To roll a robot's claw, a 32-tooth pinion of module 1 (20°), 48 mm off the claw's axis, drives this gear with up to 20 N·m at the claw. Taking the rear face of the claw's bearing as datum, the pinion's teeth lie 6 to 13 mm behind it, a fixed cover with a 46 mm hole fills 0 to 5 behind, and another gear turns from 14 behind; ahead lies the bearing's inner ring, of 20 mm bore and 12 wide, through which six M3 screws on a 28 mm circle reach the claw. An 8 mm screw shaft runs through the middle in a bush 10 mm outside and 14 long, and its 18 mm collar, whose rear face is 8 mm ahead, must be kept from moving back; the gears are greased, and 60 are made a year.

This gear does three jobs on one axis: it drives the claw, centres itself in the bearing and holds the screw shaft in place. All are round, so it is turned from 42CrMo4 bar and hobbed.

The centres call for 64 teeth. At 20 N·m the tooth force is 20 / 0.032 = 625 N, about 210 MPa in a 7 mm face, which is well within tempered steel.

A 36 mm hub passes through the cover and bears on the inner ring. The six screws clamp gear, ring and claw together and carry 240 N each. Their heads are sunk 3.3 mm, as the next gear turns only 1 mm behind.

A 19.96 mm pilot centres the gear in the ring and ends 7.8 mm ahead, so the collar has 0.2 mm of play and can't move back. The bush is pressed into the 10 mm bore.

Twelve 9 mm holes lighten the web between hub and teeth, since weight here loads the whole arm.

CAD program (CadQuery, mm):

```python
"""Roll gear."""

import math
import cadquery as cq


def polar(r, angle):
    return (r * math.cos(math.radians(angle)), r * math.sin(math.radians(angle)))


CLEARANCE = {2.5: 2.9, 3: 3.4, 4: 4.5, 5: 5.5, 6: 6.6, 8: 9}
CAP_HEAD = {2.5: 4.5, 3: 5.5, 4: 7, 5: 8.5, 6: 10, 8: 13}  # ISO 4762
LEAD_IN = 0.5
BACKLASH = 0.1
GEARCASE_SPAN = (68, 90)
GEAR_COVER_T = 5
CLAW_MODULE = 1
CLAW_TEETH = (32, 64)
CLAW_FACE = 7
ROLL_PLANE = 82
ROLL = dict(bore=20, inner=dict(radius=28 / 2, startAngle=30, angle=360, count=6), screw=3)
ROLL_AT = GEARCASE_SPAN[1] + GEAR_COVER_T


def involute_teeth(module, teeth, backlash=BACKLASH, above=1, below=1.25):
    """20 degree teeth, the first on +X."""
    pitch = module * teeth / 2
    base, root, tip = pitch * math.cos(math.radians(20)), pitch - below * module, pitch + above * module

    def unrolled(r):
        return math.tan(math.acos(base / r)) - math.acos(base / r)

    def half(r):
        return math.degrees((math.pi / 2 - backlash) / teeth + unrolled(pitch) - unrolled(r))

    middle = (root + tip) / 2
    outline = cq.Workplane("XY").moveTo(*polar(root, -half(root)))
    for k in range(teeth):
        at = k * 360 / teeth
        if k:
            outline = outline.lineTo(*polar(root, at - half(root)))
        outline = (
            outline.threePointArc(polar(middle, at - half(middle)), polar(tip, at - half(tip)))
            .lineTo(*polar(tip, at + half(tip)))
            .threePointArc(polar(middle, at + half(middle)), polar(root, at + half(root)))
        )
    return outline.close()


def make_roll_gear():
    """Its hub bears on the roll bearing; its pilot keeps the lead screw's collar in. z = 0 is the gear's rear face, 13 behind the bearing's; Z points ahead."""
    hub = ROLL_AT - ROLL_PLANE
    pilot = (
        cq.Workplane("XY")
        .circle((ROLL["bore"] - 0.04) / 2)
        .extrude(hub + 7.8)
        .faces(">Z")
        .edges()
        .chamfer(LEAD_IN)
    )
    gear = (
        involute_teeth(CLAW_MODULE, CLAW_TEETH[1])
        .extrude(CLAW_FACE)
        .union(cq.Workplane("XY").circle(36 / 2).extrude(hub))
        .union(pilot)
    )
    gear = gear.faces("<Z").workplane(origin=(0, 0, 0)).hole(10)
    gear = (
        gear.faces("<Z")
        .workplane(origin=(0, 0, 0))
        .polarArray(**ROLL["inner"])
        .cboreHole(CLEARANCE[ROLL["screw"]], CAP_HEAD[ROLL["screw"]] + 1, 3.3)
    )
    return gear.faces("<Z").workplane(origin=(0, 0, 0)).polarArray(47 / 2, 0, 360, 12).hole(9)


result = make_roll_gear()
```
